We need the middle fitting of a drone's spray bar, 12,000 a year. It hangs on a 14 mm aluminium rod from above, and two 12 x 1 mm aluminium tubes leave it level, to left and right on one axis. Both tubes and the rod are glued in. Liquid arrives at 3.5 bar through a bought hose elbow, square to both rod and tubes, and goes to both tubes. A bleed valve, 24 mm across, screws in from below. Elbow and valve have G1/8 studs 6 mm long. The rod's end must stay dry. A branch may knock a tube's end with 20 N. The liquid is pesticide, and the weight hangs on the end of an arm.

Five mouths on three axes, in quantity, make this a moulding. PA6-GF30 takes the threads and the knocks.

The tube sockets are bored 12.1 mm and 15 mm deep, the rod's 14.1 mm and 16 mm deep, so that the glue has length to work on. Walls round them are about 2.4 mm. Hoop stress at 3.5 bar is only 0.35 x 6 / 2.4 = 0.9 MPa; the knocks need the wall more than the pressure does.

A 10 mm passage joins the tubes, as wide as their bore. The rod's socket stops 3 mm above it, which keeps the rod dry.

Both G1/8 ports start 15 mm from the centre and are tapped 8 mm deep, enough for the 6 mm studs. That also sets the wide bleed valve clear of the tube sockets. The mould draws along the inlet, with a core for each other mouth.

The model, in FreeCAD:

```python
"""Spray cross. Hangs on the rod and leads the liquid from the inlet at -x into both half bars and to the bleed valve."""

import math
import FreeCAD as App
import Part
from FreeCAD import Vector

X, Y, Z = Vector(1, 0, 0), Vector(0, 1, 0), Vector(0, 0, 1)
SIDES = (1, -1)
DRAFT, RIB_DRAFT = 1, 0.6
PLAY = 0.1
G18 = (9.73, 0.907)
DRILL_POINT = 59
ROD_D = 14
ROD_SEAT = 8
BAR_D = 12
BAR_WALL = 1
BAR_SEAT = 12
CROSS_HALF, CROSS_TOP, CROSS_PORT, CROSS_BORE = 27, 24, 15, 8.8


def peg(d, start, way, length, draft=0):
    """A round from start along way; with draft it narrows as it goes."""
    if draft:
        return Part.makeCone(d / 2, d / 2 - length * math.tan(math.radians(draft)), length, Vector(start), way)
    return Part.makeCylinder(d / 2, length, Vector(start), way)


def turned(profile):
    """A profile of (radius, height) points revolved about z."""
    points = [Vector(r, 0, h) for r, h in profile]
    face = Part.Face(Part.makePolygon(points + points[:1]))
    return face.revolve(Vector(0, 0, 0), Z, 360)


def bores(holes):
    """The rounds that a list of (mouth, way, diameter, depth) takes out."""
    return [peg(d, Vector(at) - way, way, depth + 1) for at, way, d, depth in holes]


def pointed(holes):
    """Blind drilled holes, with the cone of the drill's point."""
    return bores(holes) + [peg(d, Vector(at) + way * depth, way, 0.29 * d, DRILL_POINT) for at, way, d, depth in holes]


CROSS_PORTS = [((0, 0, -CROSS_PORT), Z, G18[0], 8), ((-CROSS_PORT, 0, 0), X, G18[0], 8)]
drilled = True

cross = peg(BAR_D + 5, (0, -CROSS_HALF, 0), Y, 2 * CROSS_HALF)
cross = cross.fuse(turned([(0, -CROSS_PORT), (8, -CROSS_PORT), (8, -11), (9.5, -8), (9.5, CROSS_TOP), (0, CROSS_TOP)]))
cross = cross.fuse(peg(14.6, (-CROSS_PORT, 0, 0), X, CROSS_PORT, -DRAFT)).removeSplitter()
cross = cross.cut([peg(BAR_D + PLAY, (0, k * BAR_SEAT, 0), Y * k, CROSS_HALF) for k in SIDES] + [peg(ROD_D + PLAY, (0, 0, ROD_SEAT), Z, CROSS_TOP)])
cross = cross.cut(peg(BAR_D - 2 * BAR_WALL, (0, -BAR_SEAT, 0), Y, 2 * BAR_SEAT))
cross = cross.cut([peg(CROSS_BORE - 0.4 * k, at, way, CROSS_PORT - 1, RIB_DRAFT) for k, (at, way, _, _) in enumerate(CROSS_PORTS)])
if drilled:
    cross = cross.cut(bores(CROSS_PORTS))
    cross = cross.cut(pointed([(at, way, CROSS_BORE, depth + 1.7) for at, way, _, depth in CROSS_PORTS]))

result = cross.removeSplitter()
Part.show(result)
```
